A user zeroes our bathroom scale by turning a wheel; this screw turns with it and raises or lowers the post that carries the main spring.

Heights are from the top of the channel floor, which is 1.2 mm thick with a 4.2 mm hole.

- Below: a friction spring, 5.8 mm outside and 4.2 mm long when fitted, pushes down on a DIN 6799 3.2 clip with 10 N. The ground is 11.2 mm down.
- The wheel sits from 2 to 9.6 mm, pressed on a bore of 5.56 mm.
- The post is tapped M5 × 0.8 for 9 mm from its foot, with a 4.2 mm bore above, 16 mm deep in all. Its foot is at 10.8 mm in mid travel and moves 1.2 mm each way.
- A 1.5 mm cross pin in the post, centred at 21.3 mm in mid travel, ends 1.55 mm from the axis. It must stop the post at the top.

The main spring pulls down with up to 140 N. Damp air. We need 100,000 a year.

One cold-headed piece of C10C steel does all of this. Both ends are extruded and a 9 mm collar, 2 mm high, is upset between them. The collar takes the 140 N on the channel floor at about 3 MPa and sets the wheel's height.

Below it, a 4 mm stub passes the hole and the friction spring, with a 3.2 mm groove for the clip. Above it, a 5.6 mm knurl bites into the wheel's bore. The M5 thread runs from 9.2 to 17 mm, so about 4.5 mm still engages with the post at its highest. With 0.8 mm of lead it holds itself under load.

The tip is 4 mm across to pass the post's bore. A 2.8 mm waist from 19.05 to 23.25 mm gives the cross pin its travel; the shoulder above catches the pin by 0.45 mm.

Knurl, thread and clip groove are rolled, and only the waist is turned. Zinc plating guards against damp.

The model, in CadQuery:

```python
"""Zero screw. The collar bears on z = 0. Under it, a stub for the friction spring; over it, the wheel's knurl, the thread, and the tip that stops the post."""

import cadquery as cq

PAD_H = 8
BASE_T = 2
FLOOR_Z = PAD_H + BASE_T
WHEEL_H = 6
ZERO_D, ZERO_PITCH, ZERO_L, COLLAR_D, COLLAR_H, KNURL_D, STUB_D = 5, 0.8, 17, 9, 2, 5.6, 4  # M5
ZERO_TURNS = 1.5  # each way
ZERO_BLANK, ZERO_FROM = ZERO_D - 0.65 * ZERO_PITCH, COLLAR_H + WHEEL_H + 1.2  # the thread is rolled
STOP_PIN_D = 1.5
STOP_PIN_Z = 32.5
PILOT_D = 4
WAIST_D = 2.8
CHANNEL_T = 1.2
DECK_Z = FLOOR_Z + CHANNEL_T
DRAG_L = 4.2
STUB_L, STUB_GROOVE = 7.3, (3.2, -CHANNEL_T - DRAG_L + 0.05, -CHANNEL_T - DRAG_L - 0.6)  # for a clip DIN 6799 3.2

STOP_RISE = STOP_PIN_Z - DECK_Z + STOP_PIN_D / 2 + ZERO_TURNS * ZERO_PITCH
ZERO_WAIST, ZERO_TOP = (WAIST_D, STOP_RISE, STOP_RISE - STOP_PIN_D - 2 * ZERO_TURNS * ZERO_PITCH - 0.3), STOP_RISE + 1.3

stub, knurl, r, neck, tip = STUB_D / 2, COLLAR_H + WHEEL_H, ZERO_D / 2, ZERO_BLANK / 2, PILOT_D / 2
groove = lambda outside, d, top, bottom: [(outside, bottom), (d / 2, bottom), (d / 2, top), (outside, top)]
screw = (
    cq.Workplane("XZ")
    .polyline([(0, -STUB_L), (stub, -STUB_L), *groove(stub, *STUB_GROOVE), (stub, 0), (COLLAR_D / 2, 0), (COLLAR_D / 2, COLLAR_H),
               (KNURL_D / 2, COLLAR_H), (KNURL_D / 2, knurl), (neck, knurl + 0.6), (neck, ZERO_FROM), (r, ZERO_FROM), (r, ZERO_L - 0.5),
               (tip, ZERO_L), *groove(tip, *ZERO_WAIST), (tip, ZERO_TOP), (0, ZERO_TOP)])
    .close()
    .revolve(360, (0, 0, 0), (0, 1, 0))
)
screw = screw.edges("<Z").fillet(0.3)  # stub end
screw = screw.edges(">Z").fillet(0.3)  # tip end
screw = screw.edges(cq.selectors.RadiusNthSelector(-1)).fillet(0.3)  # both rims of the collar

result = screw
```
